Cold propane vapour has to return from a refrigerator's coil to its compressor, at 400 W of cooling and −10 °C; the test pressure is 20 bar. From the middle of the cabinet's lower front edge, the line starts in a downward-facing 8 mm socket at x = −330, y = 590, z = 350 and ends in one that faces left at x = 270, y = 470, z = 215. Both sockets are 10 mm deep and brazed. In between it drops into a machine bay that reaches from x = −700 to the second socket, from y = 404 to 684, and up to z = 258. A thin liquid pipe is to be soldered along it for at least 1 m, to exchange heat, and 12 mm of insulation goes around it. Yearly need: 3,000.

Soft copper tube brazes well and bends cold without filling: 8 mm outside, 0.7 mm wall. At 20 bar the hoop stress is 2 MPa x 8 / (2 x 0.7) = 11 MPa. About 1.5 g/s of vapour at 7.5 kg/m³ in the 6.6 mm bore flows at some 6 m/s, quick enough to carry the oil back.

A direct run through the bay would be only about 0.7 m, too short for the heat exchange. So the line drops to z = 215, goes left to x = −650, forward to y = 470 and then straight back right to the compressor. That gives roughly 1.35 m of level pipe. With its insulation it stays 27 mm below the roof.

All three bends have a 20 mm radius, so one tool makes them, and both ends are straight where they enter their sockets.

The part in CadQuery (millimetres):

```python
"""Suction line."""

import cadquery as cq

COIL_Y = 574
TUBE_PITCH = 32
PIPE_D = 8
PIPE_WALL = 0.7
SOCKET = 10
SUCTION_AT = (-330, COIL_Y + TUBE_PITCH / 2)
ACCUMULATOR_Z = 350
RUN_X = -650
RUN_Y = 470
RUN_Z = 215
RUN_R = 20
UNIT_AT = (485, 542)
UNIT = (430, 250, 220)
STUB_X = UNIT_AT[0] - UNIT[0] / 2  # the mouth of the second socket
RUN = [(RUN_X, SUCTION_AT[1]), (RUN_X, RUN_Y)]
SUCTION_PATH = [
    (*SUCTION_AT, ACCUMULATOR_Z + SOCKET),
    *[(x, y, RUN_Z) for x, y in (SUCTION_AT, *RUN, (STUB_X + SOCKET, RUN_Y))],
]

path = cq.Wire.makePolygon([cq.Vector(*p) for p in SUCTION_PATH]).fillet(RUN_R)

result = (
    cq.Workplane("XY", origin=SUCTION_PATH[0])
    .circle(PIPE_D / 2)
    .circle(PIPE_D / 2 - PIPE_WALL)
    .sweep(path)
)
```
